- Purpose: hang an electric sanding head under a robot's force sensor.
- Datum: the sensor's lower face; depths count downward.
- Sensor: recess 31.5 mm across and 5 mm deep. Four M6 threads, 9 mm deep, on a 50 mm circle at 45°, 135°, 225° and 315°.
- Sanding head: 74 mm across, open at the top with a 66 mm socket, 10 mm deep. Four radial holes for M4 screws at 0°, 90°, 180° and 270°, 5 mm below its rim. The screws reach 6 mm past the socket's wall.
- The head's rim should lie no more than 6 mm below the datum, to keep the tool short.
- The head weighs 1.2 kg. In a jam, its pad can be pushed sideways with 150 N, 112 mm below the radial screws.
- The part itself must stay within 76 mm diameter.
- Fine dust, vibration at 10,000 rpm.
- Volume: 1,500 a year.

The sensor wants screws from below, but the sanding head covers that side once it is on. So the adapter goes on first, and the head is then fixed from the side. A turned piece of 6061-T6 does both and weighs about 0.11 kg.

On top, a pilot 4 mm high centres it in the sensor's 5 mm recess. A 74 mm flange, 4 mm thick, gives the head's rim a flat seat. Below it, a 65.96 mm spigot fills the socket. It is 9.5 mm long, so the rim seats before the spigot reaches the floor.

The M6 heads sink into 11 mm counterbores from below, with 5 mm of metal under them.

A jam bends the joint by 150 N × 0.112 m = 17 N m. The wide rim takes this over some 70 mm, which leaves about 240 N on the opposite M4 screw. Its thread is 7.5 mm deep, for 6 mm of screw. A 24 mm bore saves weight.

CAD program (CadQuery, mm):

```python
"""Sander adapter. The sensor's lower face, the datum, lies at z = -122; depths run toward -z."""

import cadquery as cq

PITCH = {2: 0.4, 2.5: 0.45, 3: 0.5, 4: 0.7, 6: 1, 8: 1.25}
CLEAR = {2: 2.4, 2.5: 2.9, 3: 3.4, 4: 4.5, 6: 6.6, 8: 9}
LEAD_IN, BREAK = 0.5, 0.3  # chamfers
SLIP = 0.04
RUNNING_GAP = 0.5
ISO_RECESS = 31.5
ISO_PCD = 50
SENSOR_TOP = -100
ADAPTER_GRIP = 5
SENSOR_H = 22
SANDER_TOP, SANDER_SPIGOT, SANDER_SOCKET, SANDER_SCREWS = -126, 66, 10, 4
SANDER_D = 74


def drilled_depth(m, depth):
    return depth + 1.6 * PITCH[m]


def tapped_hole(plane, m, depth):
    """A blind thread below the plane, with its tap drill running on."""
    thread = cq.Workplane(plane).circle(m / 2).extrude(-depth)
    drill = cq.Workplane(plane).circle((m - PITCH[m]) / 2).extrude(-drilled_depth(m, depth))
    return thread.union(drill)


M6_SINK_D = 11
SANDER_THREAD = 7.5

top, foot = SENSOR_TOP - SENSOR_H, SANDER_TOP - SANDER_SOCKET + RUNNING_GAP

flange = (
    cq.Workplane("XY", origin=(0, 0, SANDER_TOP))
    .circle(SANDER_D / 2)
    .extrude(top - SANDER_TOP)
    .edges("%CIRCLE")
    .chamfer(BREAK)
)
spigot = (
    cq.Workplane("XY", origin=(0, 0, foot))
    .circle((SANDER_SPIGOT - SLIP) / 2)
    .extrude(SANDER_TOP - foot)
    .faces("<Z")
    .edges()
    .chamfer(LEAD_IN)
)
pilot = (
    cq.Workplane("XY", origin=(0, 0, top))
    .circle((ISO_RECESS - SLIP) / 2)
    .extrude(4)
    .faces(">Z")
    .edges()
    .chamfer(LEAD_IN)
)

adapter = (
    flange.union(spigot)
    .union(pilot)
    .faces("<Z")
    .workplane(origin=(0, 0, foot))
    .hole(2 * 12)
    .faces("<Z")
    .edges(cq.selectors.RadiusNthSelector(0))
    .chamfer(BREAK)
)

# M6 screws, sunk from below
adapter = (
    adapter.faces("<Z")
    .workplane(origin=(0, 0, foot))
    .polarArray(ISO_PCD / 2, 45, 360, 4)
    .cboreHole(CLEAR[6], M6_SINK_D, top - ADAPTER_GRIP - foot)
)

# radial M4 threads in the spigot
side = cq.Plane(
    origin=(SANDER_SPIGOT / 2, 0, SANDER_TOP - SANDER_SOCKET / 2),
    xDir=(0, 1, 0),
    normal=(1, 0, 0),
)
sander_screw = tapped_hole(side, 4, SANDER_THREAD)
for k in range(SANDER_SCREWS):
    adapter = adapter.cut(sander_screw.rotate((0, 0, 0), (0, 0, 1), k * 360 / SANDER_SCREWS))

result = adapter
```
